We need the cold tip of a helium refrigerator: it closes the cylinder's lower end and cools a cryopump panel. Heights count up from the panel face.

- Heat: 15 W from the panel at 20 K.
- Panel: flat face 56 mm across, six M4 on 45 mm, the first at 30° to X.
- Cylinder tube: stainless, 36 mm bore, 38.5 mm outside, lower end at 44 mm. This position sets the panel's height, which is held to ±0.5 mm.
- Displacer: 35 mm across at its foot, which moves between 13.5 and 38.5 mm. Gas flows past it to and from the space below.
- Helium at up to 25 bar inside, no yield at 1.5 times; 10⁻⁸ mbar outside.
- No elastomer at the joint. Our shop turns, mills and vacuum-brazes.
- 300 a year.

The gas makes its cold inside this cup, and the panel needs it outside. Oxygen-free copper carries it across with the least temperature drop. The cup is turned from bar, brazed to the tube, then drilled and tapped.

The copper bore runs from 12 to 44 mm, so the displacer's foot stays inside it for the whole stroke. Gas squeezes through the 0.5 mm gap beside the foot and gives up its cold to the wall.

Copper is soft after brazing and yields near 50 MPa, so the sections are thick. The 12 mm floor sees 1.24 × 3.75 × 18² / 12² = 10.5 MPa at proof pressure, as a freely supported plate. The 5.75 mm wall sees 3.75 × 18 / 5.75 = 12 MPa.

The socket is 18 mm deep with a 0.05 mm gap for braze, and its shoulder stops the tube. The M4 holes go 7.4 mm deep, outside the bore, so they can't open a leak.

CAD program (CadQuery, mm):

```python
"""Second station."""

import cadquery as cq

PITCH = {3: 0.5, 4: 0.7, 5: 0.8, 6: 1, 8: 1.25, 10: 1.5}
CORE = {3: 2.5, 4: 3.3, 5: 4.2, 6: 5, 8: 6.8, 10: 8.5}
EDGE = 0.5
BORE_2 = 36
TUBE_2_END = 38.5
STATION_2_D, SLEEVE_2_D, STATION_2_H, STATION_2_PCD = 56, 47.5, 62, 45
STATION_T = 12
STATION_TAP = 6
BRAZE = 0.1
SEAT_2 = 44


def tapped(locations, m, depth):
    """Blind threads at the present locations, drilled two pitches deeper."""
    return locations.cboreHole(CORE[m], m, depth, depth + 2 * PITCH[m])


sleeve = (
    cq.Workplane("XY", origin=(0, 0, STATION_T))
    .circle(SLEEVE_2_D / 2)
    .extrude(STATION_2_H - STATION_T)
    .faces(">Z")
    .edges()
    .chamfer(EDGE)
    .faces(">Z")
    .workplane()
    .cboreHole(BORE_2, TUBE_2_END + BRAZE, STATION_2_H - SEAT_2)
)

station = (
    cq.Workplane("XY")
    .circle(STATION_2_D / 2)
    .extrude(STATION_T)
    .edges("%CIRCLE")
    .chamfer(EDGE)
    .union(sleeve)
)

result = tapped(
    station.faces("<Z").workplane().polarArray(STATION_2_PCD / 2, 30, 360, 6),
    4,
    STATION_TAP,
)
```
